A glue needle is turned about the vertical by this shaft. Heights are in mm from the lower bearing's underside: two 15 x 28 x 7 ball bearings at 0 and 37, with a 30 mm spacer between their inner rings, 19.2 mm across; a support ring to 49; an M15 x 1 locknut to 54; a 1 mm sensor flag that must keep its angle; a second locknut to 60; and a coupling of 8 mm bore from 61.5 to 73.5. Below, a slit clamp of 15 mm bore grips from −125 to −111, and a cone-pointed screw at −118 must find its height and angle again, from the same side as the flat in the flag's bore. The needle's tip is at −283, where a collision can push sideways with 125 N; the torque is 0.65 N m, glue may drip on it, and 300 are made a year.

The collision sets the diameter. Just under the lower bearing, 125 N at 279 mm gives 35 N m, or 105 MPa in a 15 mm shaft. At 12 mm it would be about 205 MPa, roughly where 303 stainless steel yields. Stainless also stands the glue and its cleaning. The shaft is turned, and its seats are ground.

An 18 mm collar, 4 mm high, carries the lower bearing. It stays inside the inner ring's 19.2 mm, so it never rubs the outer ring. No grinding wheel can make a sharp corner between seat and collar, and a radius there of more than the bearing's own 0.3 mm would hold the ring off the collar. So the seat has a relief groove at the collar, 2 mm wide and 0.2 mm deep, which leaves the ring 5 mm of seat. The groove's own corner has a 0.4 mm radius; being sunk, it reaches only 0.2 mm up the collar from the seat and clears the ring. In the 14.6 mm that the groove leaves, the collision makes about 116 MPa. The M15 x 1 thread starts 2 mm below the top of the support ring, so the lower nut never reaches the thread's end. A flat 6.5 mm from the axis keys the flag. Above it, an 8 mm stub, 13 mm long, enters the coupling.

A 4 mm conical dimple at −118 seats the cone screw. The shaft ends at −142, below the clamp, and is 215 mm long in all.

The model, in build123d:

```python
"""R shaft. Its origin is at the lower end."""

from build123d import *

RIGHT = (1, 0, 0)
CUT = Mode.SUBTRACT
SHAFT_D, SHAFT_Z, COLLAR_D, COLLAR_H, DIMPLE_D = 15, 366, 18, 4, 4
RELIEF_W, RELIEF_DEEP, RELIEF_R = 2, 0.2, 0.4  # groove where the ground seat meets the collar, and the radius in its corner
HOUSING_Z = 508
BEARING_H = 7
SPACER_L = 30
SUPPORT_H = 5
LOCKNUT_H = 5
BEARINGS_TOP = HOUSING_Z + 2 * BEARING_H + SPACER_L
R_FLAG_Z = BEARINGS_TOP + SUPPORT_H + LOCKNUT_H
THREAD_TOP = 568
FLAG_FLAT = 6.5
STUB_D = 8
STUB_TOP = 581
TOOL_CLAMP_Z = 383
TOOL_CLAMP_H = 14


def facing(point, normal):
    """A place on a face, with z along its outward normal."""
    return Location(Plane(origin=point, z_dir=normal))


def on(normal, *points):
    return Locations(*[facing(p, normal) for p in points])


def block(x0, x1, y0, y1, z0, z1, mode=Mode.ADD):
    with Locations(((x0 + x1) / 2, (y0 + y1) / 2, (z0 + z1) / 2)):
        Box(abs(x1 - x0), abs(y1 - y0), abs(z1 - z0), mode=mode)


def outline(corners, plane=Plane.XY):
    """A face through corners (a, b) or (a, b, radius)."""
    with BuildSketch() as s:
        Polygon(*[c[:2] for c in corners], align=None)
        for c in corners:
            if len(c) > 2 and c[2]:
                fillet(s.vertices().sort_by_distance((*c[:2], 0))[0], c[2])
    return plane * s.sketch


def turned(*profile, mode=Mode.ADD):
    """Revolves the (radius, z) profile about z."""
    revolve(outline(profile, Plane.XZ), Axis.Z, mode=mode)


def _pin(*profile):
    return Solid.revolve(Face(Wire.make_polygon([(r, 0, z) for r, z in ((0, 0), *profile)])), 360, Axis.Z)


r, collar, seat, top = SHAFT_D / 2, HOUSING_Z - COLLAR_H - SHAFT_Z, HOUSING_Z - SHAFT_Z, THREAD_TOP - SHAFT_Z
end = STUB_TOP - SHAFT_Z
with BuildPart() as p:
    turned((0, 0), (r - 1, 0), (r, 1), (r, collar), (COLLAR_D / 2, collar), (COLLAR_D / 2, seat),
           (r - RELIEF_DEEP, seat, RELIEF_R), (r - RELIEF_DEEP, seat + RELIEF_W), (r, seat + RELIEF_W),  # the grinding wheel runs out here
           (r, top - 0.8), (r - 0.8, top),
           (STUB_D / 2, top), (STUB_D / 2, end - 0.5), (STUB_D / 2 - 0.5, end), (0, end))
    block(FLAG_FLAT, r, -r, r, R_FLAG_Z - 1 - SHAFT_Z, top, CUT)  # flat that clocks the flag
    with on(RIGHT, (r, 0, TOOL_CLAMP_Z + TOOL_CLAMP_H / 2 - SHAFT_Z)):
        add(_pin((DIMPLE_D / 2, 0), (0, -DIMPLE_D / 2)), mode=CUT)  # seat of the cone screw that finds the tool's height and angle

result = p.part
```
